Design the undriven end of a conveyor roller. The roller is already located endwise at its far end, so here it must be free to shift by up to 1 mm outward as lengths vary.

Measured outward from the end of the aluminium tube (50 mm outside, 47 mm bore over the last 14 mm):
- a rib on the conveyor belt, 6 x 4 mm, runs round at 8.5 mm;
- the fixed side plate's inner face is at 18 mm;
- a housing in that plate has a 28 mm bore that ends at 29 mm, then a 22 mm opening through its end wall;
- the bearing is 12 x 28 x 8 mm.

The belt pulls across this end with about 450 N. No torque passes. Quantity: 500 a year.

The bearing must move with the roller and slide in the housing. Its outer face therefore has to stop 1 mm short of the bore's end: 29 - 1 - 8 puts the shoulder at 20 mm. The roller's flange ends at 16.5 mm, so a 16 mm collar fills the last 3.5 mm.

The side plate sets the flange's end. A flange that ends at 17 mm reaches 18 mm at the full 1 mm shift, and rubs on the plate as it turns. From 16.5 mm it reaches 17.5 mm, and 0.5 mm stays clear.

The inner ring sits on 12.01 mm with a light press and is held by a circlip in an 11.5 mm groove. The shaft ends 3 mm beyond it and passes freely into the 22 mm opening.

The piece is turned from C45. Its plug, 13 mm long and 47.08 mm across, is pressed into the tube. The 50 mm flange has a groove 7 mm wide and 5 mm deep for the belt's rib, and the inside is hollowed to 32 mm.

At the shoulder, 450 N acts 4 mm away: 1,800 N mm on a 12 mm shaft is 11 N/mm².

The part in CadQuery (millimetres):

```python
"""Tail stub. Its bearing is held by a shoulder and a circlip, and floats in the housing."""

import math

import cadquery as cq

CHEEK_Y = 229
SIDE_T = 4
PLATE_Y = CHEEK_Y + SIDE_T
ROLLER_D = 50
RAIL_T = 15
RAIL_Y = -CHEEK_Y + RAIL_T
ROLLER_END = 17  # from the tube's end to 1 short of the side plate; the groove lies at its middle
FLANGE_END = 16.5  # stays 0.5 clear of the side plate when the roller has shifted by BEARING_FLOAT
TUBE_Y, TUBE_L = RAIL_Y + 1 + ROLLER_END, CHEEK_Y - RAIL_Y - 2 - 2 * ROLLER_END
PLUG_D = 47
PLUG_L = 13
PLUG_HOLLOW = (32, 22)
PRESS = 0.08
VEE_W = 6
VEE_FLANK = 15
VEE_PLAY = 1
VEE_DEEP = 5
ROLLER_BEARING = (12, 28, 8)
STUB_SHOULDER_D = 16
STUB_TIP = 3
HOUSING_L = 13
BEARING_FLOAT = 1
SHAFT_CLIP = {12: (11.5, 1, 3.3), 25: (23.9, 1.2, 4.2)}  # DIN 471: groove, thickness, lug
CLIP_PLAY, LEAD_IN = 0.1, 0.5
SHAFT_GRIP = 0.01


def steps(*rows, z=0):
    """Round body from (diameter, length) rows, rising from z."""
    points = [(0, z)]
    for d, length in rows:
        points += [(d / 2, z), (d / 2, z + length)]
        z += length
    points.append((0, z))
    return cq.Workplane("XZ").polyline(points).close().revolve(360, (0, 0), (0, 1))


def roller_end():
    """A plug that is pressed into the tube, whose end is at z = 0, and a flange with the groove for the belt's guide."""
    end = steps((PLUG_D + PRESS, PLUG_L), (ROLLER_D, FLANGE_END), z=-PLUG_L)
    end = end.faces("<Z or >Z").edges().chamfer(LEAD_IN)
    mouth = (VEE_W + VEE_PLAY) / 2
    floor = mouth - VEE_DEEP * math.tan(math.radians(VEE_FLANK))
    r, z = ROLLER_D / 2, ROLLER_END / 2
    vee = (
        cq.Workplane("XZ")
        .polyline([(r, z - mouth), (r, z + mouth), (r - VEE_DEEP, z + floor), (r - VEE_DEEP, z - floor)])
        .close()
        .revolve(360, (0, 0), (0, 1))
    )
    return end.cut(vee)


ROLLER_FRONT = TUBE_Y + TUBE_L + FLANGE_END
TAIL_SHOULDER = PLATE_Y + HOUSING_L - SIDE_T - 2 - BEARING_FLOAT - ROLLER_BEARING[2] - ROLLER_FRONT
STUB_SEAT_D = ROLLER_BEARING[0] + SHAFT_GRIP

d, width = STUB_SEAT_D, ROLLER_BEARING[2]
groove, clip, _ = SHAFT_CLIP[ROLLER_BEARING[0]]
stub = (
    roller_end()
    .cut(steps(PLUG_HOLLOW, z=-PLUG_L))
    .union(steps((STUB_SHOULDER_D, TAIL_SHOULDER), (d, width), (groove, clip + CLIP_PLAY), (d, STUB_TIP), z=FLANGE_END))
    .faces(">Z")
    .edges()
    .chamfer(LEAD_IN)
)

result = stub
```
